- Job: one of two low arms that run forward from a server lifter's mast and carry its front wheels.
- Datum: x = 0 at the mast's front face, positive to the rear; y from the centre plane; z from the floor.
- Mast upright: flat outer face at y = 245, x 0 to 114, from z = 31 up.
- Front wheel bracket: an 88 mm wide plate sloping at 45 degrees, its rear face through x = -437, z = 88.
- A sloping strut stands on the leg from x = 3 to 84, at z = 88. A cross member butts on its inner face from x = 114 to 152.
- Cover bosses sit on its outer face at x = -354 and 219, z = 45.
- Room: the platform support sinks to y = 240 inside; a cover stands at y = 313 outside, and its top slopes in to y = 284 at z = 88.
- Load: 1.5 kN up from the wheel, at x = -576 at worst.
- A lashing point for an 8 mm hook near the mast.
- 600 a year, for a sawing and welding shop.

The wheel bends the leg most at the mast's front face: 1.5 kN x 576 mm = 864 Nm. A box section 57 mm high and 38 mm wide with a 3 mm wall has a section modulus of about 7,800 mm³, so it sees some 111 MPa, under half the yield of S235. It stands upright because height is what resists this bending, and it fits between the platform support, 5 mm away, and the cover, whose top edge comes within about 1 mm of it.

It is sawn from stock tube. The front end is cut at 45 degrees, so the wheel bracket lies flat on the cut and can be welded along it. The rear end is square at x = 235, just past the last boss. The 10 mm lashing hole goes through both side walls, 8 mm above mid-height, where bending stress is low; it costs about 2% of the stiffness there.

CAD program (CadQuery, mm):

```python
"""Leg. x is as in the brief; y and z start at the middle of the tube, which is the brief's y = 264, z = 59.6."""

import cadquery as cq

TUBE_WALL, TUBE_CORNER = 3, 1.5  # box tube: wall, and outside radius in walls
FLOOR_Z = 31
LEG_W = 38.1
LEG_H = 57.15
LEG_END = 235
LEG_TOP = FLOOR_Z + LEG_H
TOE_KNEE = -482
TOE_TOP = 133
LEG_NOSE = TOE_KNEE + TOE_TOP - LEG_TOP
LASHING_D, LASHING_AT = 10, (-22, -LEG_W / 2, 8)


def rounded_bar(w, h, r):
    """A solid bar along the leg, with rounded long edges."""
    return (
        cq.Workplane("YZ", origin=(LEG_NOSE, 0, 0))
        .rect(w, h)
        .extrude(LEG_END - LEG_NOSE)
        .edges("|X")
        .fillet(r)
    )


def box_tube(w, h, wall=TUBE_WALL):
    outside = rounded_bar(w, h, TUBE_CORNER * wall)
    inside = rounded_bar(w - 2 * wall, h - 2 * wall, (TUBE_CORNER - 1) * wall)
    return outside.cut(inside)


# The nose is cut at 45 degrees, which leaves the top long
over = 10
mitre = (
    cq.Workplane("XZ")
    .polyline([
        (LEG_NOSE - over, LEG_H / 2 + over),
        (LEG_NOSE - over, -LEG_H / 2 - over),
        (LEG_NOSE + LEG_H + over, -LEG_H / 2 - over),
    ])
    .close()
    .extrude(LEG_W, both=True)
)

lashing_hole = (
    cq.Workplane("XZ", origin=LASHING_AT)
    .circle(LASHING_D / 2)
    .extrude(-LEG_W)
)

result = box_tube(LEG_W, LEG_H).cut(mitre).cut(lashing_hole)
```
